- Holds a satellite aerial above the top deck of a rocket, with a clear view of the sky.
- The aerial weighs 260 g, is 130 mm across and 32 mm high, and has a 5/8-11 threaded socket 16 mm deep in its base.
- Below is a 4.76 mm aluminium deck with one 6.6 mm hole, reached from underneath.
- Valve coils nearby stand up to 167 mm above the deck; the top of the aerial must be higher.
- Landing shocks of 5 g from any side; outdoor use.
- Quantity: 1 a year.

The aerial's top has to pass 167 mm and the aerial gives 32 of that, so a 150 mm mast puts it at 182 mm.

Sideways at 5 g the aerial pulls with 0.26 × 49 = 13 N, about 2 N m at the deck. In a solid 19.05 mm bar that is only 3 MPa. A tube would be lighter but would need a plug at each end for its threads, so I turn the mast from 6061 bar in two set-ups.

The upper end is a 14 mm stud, 2 mm shorter than the socket, so the aerial seats on the shoulder and not on the stud's tip. A 4 mm relief under the thread lets it screw right down. The foot has an M6 thread 14 mm deep, for one screw from below the deck.

The part in CadQuery (millimetres):

```python
"""Aerial mast."""

import cadquery as cq

SAE_2, SAE_4, SAE_6, SAE_10 = 7.94, 11.11, 14.29, 22.23  # ports of SAE J1926-1: 5/16-24, 7/16-20, 9/16-18 and 7/8-14
SURVEY_THREAD = 15.88  # 5/8-11 aerial mount
PITCH = {3: 0.5, 4: 0.7, 5: 0.8, 6: 1, 8: 1.25, 10: 1, 12: 1.75, 20: 1, 30: 1.5, SAE_2: 1.058, SAE_4: 1.27, SAE_6: 1.411, SAE_10: 1.814, SURVEY_THREAD: 2.309}
CORE = {3: 2.5, 4: 3.3, 5: 4.2, 6: 5, 8: 6.8, 10: 9, 12: 10.2, 20: 19, 30: 28.5, SAE_2: 6.9, SAE_4: 9.9, SAE_6: 12.9, SAE_10: 20.5}
MAST_D = 19.05
MAST_L = 150
MAST_STUD = 14


def tapped(body, d, depth):
    """Threaded hole in the underside; the core hole goes three pitches deeper."""
    body = body.faces("<Z").workplane().hole(CORE[d], depth + 3 * PITCH[d])
    return body.faces("<Z").workplane().hole(d, depth)


relief, stud = SURVEY_THREAD / 2 - 1.7, SURVEY_THREAD / 2
mast = (
    cq.Workplane("XY")
    .circle(MAST_D / 2)
    .extrude(MAST_L)
    .faces(">Z")
    .workplane()
    .circle(relief)
    .extrude(4)
    .faces(">Z")
    .workplane()
    .circle(stud)
    .extrude(MAST_STUD - 4)
)
mast = mast.faces("<Z").edges().chamfer(0.5)
mast = mast.faces(">Z").edges().chamfer(1.5)
mast = tapped(mast, 6, 14)

result = mast
```
